A tilting camera head is heavy at the front and to starboard. This part brings its centre of mass back toward the tilt axis, so that the tilt motor can be small.

Datum: the centre of the head's mounting deck, x to port, y aft, mm.
- Moment wanted: about 7 N m aft and 2 N m to port, in air.
- Fixing: from above, through 6.6 mm holes in the 3 mm deck at (−4, 120) and (76, 120).
- Room: below the deck, whose underside is at z −1.5, in a bowl of 206 radius about the datum. A lug 26 across stands at (110, 154).
- A compass sits at (98, −90), above the deck.
- Dry, closed air. The head may be tilted to any angle and knocked.
- 12 a year.

The two holes put the weight's middle at (36, 120). To give 7 N m there it needs 7 / (9.81 × 0.12) = 5.9 kg, and the same mass gives 2.1 N m to port.

Brass suits this better than steel or lead. It doesn't disturb the compass, it is a little denser than steel, and it holds a thread that lead would tear.

I saw a plain block from square bar: 80 × 80 mm, 110 mm long, 704 cm³ or 6.0 kg. The long side lies across the head. The lowest outer corner is then 201 mm from the bowl's centre, which leaves nearly 5 mm to the wall, and the side clears the lug by 6 mm.

Two M6 threads, 14 mm deep and 80 mm apart, take the screws. Nothing else is machined, because only the top face touches anything.

CAD program (build123d, mm):

```python
"""Counterweight."""

import math
from functools import cache
from build123d import *

COUNTERWEIGHT = (110, 80, 80)
COUNTERWEIGHT_SCREWS = 80
COUNTERWEIGHT_TAP = 14
COARSE = {3: 0.5, 4: 0.7, 5: 0.8, 6: 1, 8: 1.25, 10: 1.5, 12: 1.75, 14: 2}
DOWN = (Align.CENTER, Align.CENTER, Align.MAX)
SIDES = (-1, 1)  # starboard, port


def section(*points):
    """Half of a turned piece's section, as (diameter, z)."""
    with BuildSketch(Plane.XZ) as sketch:
        Polygon(*[(d / 2, z) for d, z in points], align=None)
    return sketch.sketch


def drill_point(d):
    return d / 2 / math.tan(math.radians(70))


@cache
def tapped(d, depth, pitch=None, pilot=None):
    """A tapped hole from z = 0 downward; its pilot hole runs two pitches further."""
    pitch = pitch or COARSE[d]
    core, end = d - pitch, -(pilot or depth + 2 * pitch)
    with BuildPart() as hole:
        revolve(section((0, 0), (d, 0), (d, -depth), (core, -depth), (core, end), (0, end - drill_point(core))), Axis.Z)
    return hole.part


@cache
def make_counterweight():
    """Brings the head's centre of mass back toward its pivot, and stands to port against the tilt drive.

    The origin is the middle of the top face, which lies at (36, 120, -1.5) from the deck's centre.
    """
    with BuildPart() as weight:
        Box(*COUNTERWEIGHT, align=DOWN)
        with Locations(*[(s * COUNTERWEIGHT_SCREWS / 2, 0, 0) for s in SIDES]):
            add(tapped(6, COUNTERWEIGHT_TAP), mode=Mode.SUBTRACT)
    return weight.part


result = make_counterweight()
```
